A 9-pole signal socket stands beside a round encoder housing, and someone will tug its cable. This piece holds the socket. Datum: the motor's axis and the housing's front face; forward is positive.

- Housing: a flat 36 mm from the axis, from 0 to −12. Two M2.5 screws come forward through its front face, 32 mm out and ±12 mm across, and stand out 4 mm.
- Brake in front of the housing: 62 mm diameter; don't touch it.
- Socket: its foot stands 41.5 mm from the axis. It has two M2.5 threads, 6 mm deep, at −4.5 and ±12.5 mm across, which open toward the axis.
- Eight cores with an 11.8 × 3.2 mm plug, 3.6 mm over its keys, pass toward the axis at −8.
- Cable tug: 50 N forward, 49.5 mm from the axis.
- 400 a year.

The socket's threads face the axis and the housing's screws face forward, so the piece is an L: an upright on the flat and a leg on the housing's front. Its profile is milled from aluminium and cut to length; then the leg's arc and the plug's window are milled and the holes drilled.

The upright is 5.5 mm thick and 32 mm wide, which fills the space from flat to socket. Its two screws sit in counterbores 2.7 mm deep, so their 2.5 mm heads don't hold the bracket off the flat. They are fitted before the bracket goes on. A 14.5 × 3.8 mm window passes the plug.

The leg is 5 mm thick, for the 4 mm of screw that enters it. An arc of 31.5 mm radius keeps it 0.5 mm off the brake.

Under a 50 N tug the bracket tips about the leg's inner corners, 27.1 mm from the axis. Each housing screw then carries 50 × 22.4 / 4.9 / 2 = 114 N, which is little for M2.5.

CAD program (FreeCAD, mm):

```python
"""Socket bracket."""

import FreeCAD as App
import Part
from FreeCAD import Vector

CLEAR = {2.5: 2.9, 3: 3.4, 4: 4.5}
BRAKE_D = 62
ENCODER_L = 12
BRACKET_X, CORE_WINDOW, CORE_WINDOW_Z = 36, (14.5, 3.8), -8  # the plug of the cores passes the window
BRACKET_W, BRACKET_T, BRACKET_LEG_T, BRACKET_R = 32, 5.5, 5, BRAKE_D / 2 + 0.5
BRACKET_SCREWS = [(32, -12), (32, 12)]
BRACKET_WELL_D = 5
FOOT_SCREW_Z = -4.5
FOOT_WELL_DEPTH = 2.7
JACK_Y = 12.5
OUTWARD = Vector(1, 0, 0)


def window(size, z):
    """A slot across the axis, to be cut along x."""
    r = size[1] / 2
    y = size[0] / 2 - r
    slot = Part.Wire([
        Part.LineSegment(Vector(0, -y, z - r), Vector(0, y, z - r)).toShape(),
        Part.Arc(Vector(0, y, z - r), Vector(0, y + r, z), Vector(0, y, z + r)).toShape(),
        Part.LineSegment(Vector(0, y, z + r), Vector(0, -y, z + r)).toShape(),
        Part.Arc(Vector(0, -y, z + r), Vector(0, -y - r, z), Vector(0, -y, z - r)).toShape(),
    ])
    return Part.Face(slot)


FOOT_SCREWS = [Vector(BRACKET_X, y, FOOT_SCREW_Z) for y in (-JACK_Y, JACK_Y)]

leg = Part.makeBox(BRACKET_X + BRACKET_T, BRACKET_W, BRACKET_LEG_T, Vector(0, -BRACKET_W / 2, 0))
leg = leg.cut(Part.makeCylinder(BRACKET_R, BRACKET_LEG_T + 2, Vector(0, 0, -1)))
foot = Part.makeBox(BRACKET_T, BRACKET_W, ENCODER_L, Vector(BRACKET_X, -BRACKET_W / 2, -ENCODER_L))
bracket = leg.fuse(foot).removeSplitter()

bracket = bracket.cut(window(CORE_WINDOW, CORE_WINDOW_Z).extrude(OUTWARD * (BRACKET_X + BRACKET_T + 1)))
for p in FOOT_SCREWS:
    bracket = bracket.cut(Part.makeCylinder(BRACKET_WELL_D / 2, FOOT_WELL_DEPTH, p, OUTWARD))
    bracket = bracket.cut(Part.makeCylinder(CLEAR[2.5] / 2, BRACKET_T + 1, p, OUTWARD))
for x, y in BRACKET_SCREWS:
    bracket = bracket.cut(Part.makeCylinder(2.5 / 2, BRACKET_LEG_T + 2, Vector(x, y, -1)))

result = bracket
Part.show(result)
```
